Behind a servo motor's frame, one housing must carry the rear bearing (303 N), a holding brake (16 N m) and the encoder, sealed against coolant. From its joint with the 130 mm square frame, whose bore is 118 mm and whose four M6 holes lie on a 134 mm circle, the 47 x 14 mm bearing sits at 22 to 36 mm with a 1.5 mm spring washer behind it; the brake, 106 mm across with a 57 mm bore and a 103.8 mm rear seat, ends at 34 mm and takes four M4 screws from behind on a 95 mm circle. The encoder cover seals at 39 mm with an 80 mm bore and four M4 on a 117 mm circle, the encoder base seats at 41.5 mm with a 30 mm spigot and three M3 on a 64 mm circle, and a gauge must reach the brake's gap at 10 mm from above, under a 42 mm wide lid; 20,000 are made yearly, and any casting tool may have only one slide. Seen from behind and counted anticlockwise from the right, the first hole of each circle stands at 30 degrees for the frame, 45 for the brake, 58 for the cover and 90 for the encoder base.

All these seats share one axis, so I put them in one A380 die casting and turn them afterwards. The core forms the brake's room with the bearing boss standing in it. The boss is 55 mm outside, which leaves 4 mm of wall round the bearing and 1 mm of air to the brake's bore, 0.5 mm at the boss's root.

The bearing's bore runs on to 37.5 mm for the spring washer. A 104 mm register centres the brake against a 5 mm thick floor. Its screws are countersunk, because the cover's gasket lies over their heads.

At the back a platform 80 mm across and 2.5 mm high centres the cover and seats the encoder base. At the front a 6 mm spigot carries the O-ring groove. The single slide forms the gauge window, 34 x 22 mm, in a flat pad that takes the lid. The M6 screws pass through lugs 26 mm long, and both flanks carry cooling fins.

CAD program (CadQuery, mm):

```python
"""Rear bracket.

Z runs to the rear from the joint with the frame, Y up, and X to the right as seen from behind.
BRACKET_AT, BRAKE_BACK, REAR_BEARING_AT, WINDOW_AT and LID_SCREWS_AT count from the motor's
mounting face, which lies 112 mm in front of the joint.
"""

import cadquery as cq
from math import cos, radians, sin, sqrt, tan

SQUARE = 130
HALF = SQUARE / 2
ARM = 39                    # half width of the faces between the notched corners
NOTCH_R = 64                # floor of the notched corners
FLANGE_T = 13
FRAME_LEN = 99
BRACKET_LEN = 39
BRACKET_AT = FLANGE_T + FRAME_LEN
STOCK = 0.5                 # on the machined faces of die castings
DRAFT, CORE_DRAFT = 1, 2
LEAD_IN = 0.5
PILOT_PLAY = 0.04
PITCH = {2.5: 0.45, 3: 0.5, 4: 0.7, 5: 0.8, 6: 1}                   # ISO 261 coarse
CLEARANCE = {2.5: 2.7, 3: 3.4, 4: 4.5, 5: 5.5, 6: 6.6, 8: 9}
DRILL_POINT = 140
TIE_PCD = 134
TIE_ANGLE = 30
BORE_D = 118                                                         # frame bore H7
SPIGOT_D, SPIGOT_H, SPIGOT_ID = BORE_D - 0.07, 6, 111                # f7
JOINT_GROOVE_D = 114.9
JOINT_GROOVE = (1.5, 4.2)
FIN_AT = (0, 5.5, 11, 17, 23.5, 30.5)
BRAKE_BACK = 146
BRAKE_SEAT_D = 104
BRAKE_FIX_PCD = 95
BRAKE_FIX_ANGLE = 45
JOINT_PLATE_T, DRUM_D, LUG_LEN, LUG_EDGE, LUG_R = 3, 119.6, 26, 24, 3
DRUM_FIN_R, DRUM_FIN_T, DRUM_FIN_DRAFT, FIN_FILLET = 64.3, 3, 0.8, 0.8
DRUM_FINS = (-36.5, *[-y for y in FIN_AT[:0:-1]], *FIN_AT[:5])
PAD_W, LID_SCREW_X, LID_SCREWS_AT, LID_THREAD = 42, 16, (117, 146), 6.5
EAR_PCD = 117
EAR_ANGLE = 58
EAR_BOSS_D = 10
EAR_THREAD = 10
WINDOW_W, WINDOW_L, WINDOW_AT = 34, 22, 131.5
FILL_CORE_D, FILL_CORE_AT, FILL_CORE_FLOOR = 5.5, (-24.8, 58.5), 4
LUG_CORE_W, LUG_CORE_L, LUG_CORE_END = 7, 10.5, 19
EAR_CORE_D, EAR_CORE_H = 2.8, 8
REAR_BEARING, REAR_BEARING_AT, WAVE_GAP = (20, 47, 14), 134, 1.5     # 6204
REAR_BOSS_D, SEAT_PAD_D, REGISTER_H = 55, 85, 4
PLATFORM_D, PLATFORM_H, REGISTER_D = 80, 2.5, 30
BASE_PCD, BASE_ANGLE = 64, 90


def polar(r, angle):
    return r * cos(radians(angle)), r * sin(radians(angle))


def bolt_circle(pcd, count, start):
    return [polar(pcd / 2, start + k * 360 / count) for k in range(count)]


def slope(angle):
    return tan(radians(angle))


def tap_drill(size):
    return round(size - PITCH[size], 2)


def drill_depth(size, thread):
    """To the drill's point: three pitches of full diameter below the thread."""
    return round(thread + 3 * PITCH[size] + tap_drill(size) / 2 / slope(DRILL_POINT / 2), 1)


def turned(points):
    """A half section (r, z) in the XZ plane, revolved about Z."""
    return cq.Workplane("XZ").polyline(points).close().revolve(360, (0, 0, 0), (0, 1, 0))


def blind_hole(d, length, drill, depth):
    """From z = 0 downward: drilled to a depth, then tapped or reamed to d over a length."""
    core = drill / 2
    return turned([(0, 0), (d / 2, 0), (d / 2, -length), (core, -length),
                   (core, core / slope(DRILL_POINT / 2) - depth), (0, -depth)])


def tapped_hole(size, thread):
    return blind_hole(size, thread, tap_drill(size), drill_depth(size, thread))


def cored_hole(d, mouth, floor):
    """What a tapered core pin forms: d across at z = mouth."""
    return turned([(0, mouth), (d / 2, mouth), (d / 2 - abs(mouth - floor) * slope(CORE_DRAFT), floor), (0, floor)])


def rounded_rect(width, height, radius):
    return cq.Sketch().rect(width, height).vertices().fillet(radius)


def blended(plate, radius):
    """The outline of the plate's top with a fillet in each of its inside corners."""
    return plate.faces(">Z").wires().toPending().offset2D(radius).offset2D(-radius)


def notched_square(z):
    """The outline that flange, frame and bracket share."""
    outline = (
        cq.Sketch()
        .rect(SQUARE, 2 * ARM)
        .rect(2 * ARM, SQUARE)
        .circle(NOTCH_R)
        .clean()
        .vertices()
        .fillet(1.2)
    )
    return cq.Workplane("XY", origin=(0, 0, z)).placeSketch(outline)


def joint_spigot(face, way):
    """Spigot with its O-ring groove, from the joint face to its end."""
    r, floor = SPIGOT_D / 2, JOINT_GROOVE_D / 2
    steps = [(r, 0), (r, JOINT_GROOVE[0]), (floor, JOINT_GROOVE[0]), (floor, JOINT_GROOVE[1]), (r, JOINT_GROOVE[1]),
             (r, SPIGOT_H - LEAD_IN), (r - LEAD_IN, SPIGOT_H)]
    return [(x, face + way * z) for x, z in steps]


TIE_HOLES = bolt_circle(TIE_PCD, 4, TIE_ANGLE)
EAR_HOLES = bolt_circle(EAR_PCD, 4, EAR_ANGLE)
BRAKE_FIX_HOLES = bolt_circle(BRAKE_FIX_PCD, 4, BRAKE_FIX_ANGLE)
BASE_HOLES = bolt_circle(BASE_PCD, 3, BASE_ANGLE)
LID_HOLES = [(x * LID_SCREW_X, at) for at in LID_SCREWS_AT for x in (-1, 1)]
BRACKET_FLOOR = BRAKE_BACK - BRACKET_AT
REAR_SEAT, REAR_SEAT_END = REAR_BEARING_AT - BRACKET_AT - 1, REAR_BEARING_AT + REAR_BEARING[2] + WAVE_GAP - BRACKET_AT


def bracket_window():
    """What the top slide forms: the window through which the brake's air gap is gauged."""
    return (
        cq.Workplane("XZ", origin=(0, HALF + 2 * STOCK, WINDOW_AT - BRACKET_AT))
        .placeSketch(rounded_rect(WINDOW_W, WINDOW_L, 3))
        .extrude(20, taper=3)
    )


def bracket_room():
    """What the core forms: the room for the brake, with the rear bearing's boss in its middle."""
    mouth, top, floor, step = -SPIGOT_H - STOCK, BRACKET_LEN + PLATFORM_H + STOCK, BRACKET_FLOOR - STOCK, BRACKET_FLOOR - REGISTER_H
    wall, boss = SPIGOT_ID / 2, REAR_BOSS_D / 2
    register, seat, hole = (d / 2 - STOCK for d in (BRAKE_SEAT_D, REAR_BEARING[1], REGISTER_D))
    return turned([(0, mouth), (wall, mouth), (wall - (step - mouth) * slope(1.5), step - 1.5), (register, step - 1), (register - 0.2, floor),
                   (SEAT_PAD_D / 2 + 1, floor), (SEAT_PAD_D / 2, floor + 2), (boss + 1.5, floor + 2), (boss + 0.5, floor + 1), (boss, REAR_SEAT), (seat, REAR_SEAT),
                   (seat - 0.6, REAR_SEAT_END - STOCK), (hole, REAR_SEAT_END - STOCK), (hole - 0.25, top), (0, top)])


def lug_core():
    """What the core forms in each of the four lugs, from the joint face."""
    x, y = TIE_HOLES[0]
    return (
        cq.Workplane("XY", origin=(x - (LUG_CORE_L - LUG_CORE_W) / 2, y, -STOCK))
        .slot2D(LUG_CORE_L, LUG_CORE_W)
        .extrude(LUG_CORE_END + STOCK, taper=CORE_DRAFT)
    )


def bracket_casting():
    """Die casting, parted at the joint face, z = 0."""
    end = BRACKET_LEN + STOCK
    casting = notched_square(-STOCK).extrude(JOINT_PLATE_T + STOCK, taper=DRAFT)
    # drum, with bosses for the cover screws and cooling fins on both flanks
    fins = [(way * (sqrt(DRUM_FIN_R ** 2 - y * y) - 6), way * y) for y in DRUM_FINS for way in (1, -1)]
    drum = (
        cq.Workplane("XY").circle(DRUM_D / 2).extrude(-1)
        .union(cq.Workplane("XY").pushPoints(EAR_HOLES).circle(EAR_BOSS_D / 2).extrude(-1))
        .union(cq.Workplane("XY").pushPoints(fins).slot2D(12, DRUM_FIN_T).extrude(-1))
    )
    casting = casting.union(blended(drum, FIN_FILLET).extrude(end, combine=False, taper=DRUM_FIN_DRAFT))
    # lugs for the four frame screws
    lug_w, lug_h = HALF - ARM - 3, ARM - LUG_EDGE
    lug = (
        cq.Workplane("XY", origin=(HALF - 0.1 - lug_w / 2, ARM - 0.1 - lug_h / 2, 0))
        .placeSketch(rounded_rect(lug_w, lug_h, LUG_R))
        .extrude(LUG_LEN, taper=DRAFT)
    )
    for k in range(4):
        casting = casting.union(lug.rotate((0, 0, 0), (0, 0, 1), 90 * k))
    casting = casting.union(
        cq.Workplane("XY", origin=(-LUG_EDGE, HALF - 0.1 - 6, 0)).rect(12, 12).extrude(LUG_LEN, taper=DRAFT)
    )
    # pad under the lid
    casting = casting.union(
        cq.Workplane("XY", origin=(0, HALF + 2.4 * STOCK - 10, -STOCK))
        .placeSketch(rounded_rect(PAD_W + 1, 20, 1.5))
        .extrude(end + STOCK, taper=DRAFT)
    )
    # spigot, and the platform for cover and encoder
    spigot, platform, mouth = BORE_D / 2 + STOCK, PLATFORM_D / 2 + STOCK, -SPIGOT_H - STOCK
    casting = casting.union(turned([(0, mouth), (spigot, mouth), (spigot + 0.2, -STOCK), (0, -STOCK)]))
    casting = casting.union(turned([(0, end), (platform + 0.15, end), (platform, end + PLATFORM_H), (0, end + PLATFORM_H)]))
    # cores in the lugs and the screw bosses
    core = lug_core()
    for k in range(4):
        casting = casting.cut(core.rotate((0, 0, 0), (0, 0, 1), 90 * k))
    tie_core = cored_hole(CLEARANCE[6] - 2 * STOCK, LUG_LEN, LUG_CORE_END)
    for x, y in TIE_HOLES:
        casting = casting.cut(tie_core.translate((x, y, 0)))
    casting = casting.cut(cored_hole(FILL_CORE_D, LUG_LEN, FILL_CORE_FLOOR).translate((*FILL_CORE_AT, 0)))
    ear_core = cored_hole(EAR_CORE_D, end, end - EAR_CORE_H)
    for x, y in EAR_HOLES:
        casting = casting.cut(ear_core.translate((x, y, 0)))
    return casting.cut(bracket_room()).cut(bracket_window())


def bracket_bore():
    """Bearing seat and the encoder's register, from the front."""
    seat, register = REAR_BEARING[1] / 2 + 0.005, REGISTER_D / 2
    return [(seat + LEAD_IN, REAR_SEAT), (seat, REAR_SEAT + LEAD_IN), (seat, REAR_SEAT_END), (register, REAR_SEAT_END), (register, BRACKET_LEN + PLATFORM_H)]


def brake_register():
    step = BRACKET_FLOOR - REGISTER_H
    return [(BRAKE_SEAT_D / 2 + 1.5, step - 1.5), (BRAKE_SEAT_D / 2, step), (BRAKE_SEAT_D / 2, BRACKET_FLOOR), (SEAT_PAD_D / 2, BRACKET_FLOOR)]


SINK_D = 9.2                # for ISO 10642 M4

far, top = SQUARE, BRACKET_LEN + PLATFORM_H
ear_hole, lid_hole = tapped_hole(4, EAR_THREAD), tapped_hole(3, LID_THREAD)
bracket = bracket_casting()
# joint face and spigot
bracket = bracket.cut(turned([(far, 0), *joint_spigot(0, -1), (0, -SPIGOT_H), (0, -far), (far, -far)]))
# rear face and platform
r = (PLATFORM_D - PILOT_PLAY) / 2
bracket = bracket.cut(turned([(far, BRACKET_LEN), (r, BRACKET_LEN), (r, top - LEAD_IN), (r - LEAD_IN, top), (0, top), (0, far), (far, far)]))
bracket = bracket.cut(turned([(0, REAR_SEAT), *bracket_bore(), (0, top)]))
bracket = bracket.cut(turned([*brake_register(), (SEAT_PAD_D / 2, brake_register()[0][1])]))
# the pad lies flush with the frame
bracket = bracket.cut(cq.Workplane("XY", origin=(0, HALF, 0)).box(far, 10, far, centered=(True, False, True)))
bracket = (
    bracket
    .copyWorkplane(cq.Workplane("XY", origin=(0, 0, LUG_LEN)))
    .pushPoints(TIE_HOLES)
    .hole(CLEARANCE[6], LUG_LEN)
)
for x, y in EAR_HOLES:
    bracket = bracket.cut(ear_hole.translate((x, y, BRACKET_LEN)))
bracket = (
    bracket
    .copyWorkplane(cq.Workplane("XY", origin=(0, 0, BRACKET_LEN)))
    .pushPoints(BRAKE_FIX_HOLES)
    .cskHole(CLEARANCE[4], SINK_D, 90, 6)
    .copyWorkplane(cq.Workplane("XY", origin=(0, 0, top)))
    .pushPoints(BASE_HOLES)
    .hole(3, 8)
)
lid_hole = lid_hole.rotate((0, 0, 0), (1, 0, 0), -90)
for x, at in LID_HOLES:
    bracket = bracket.cut(lid_hole.translate((x, HALF, at - BRACKET_AT)))

result = bracket
```
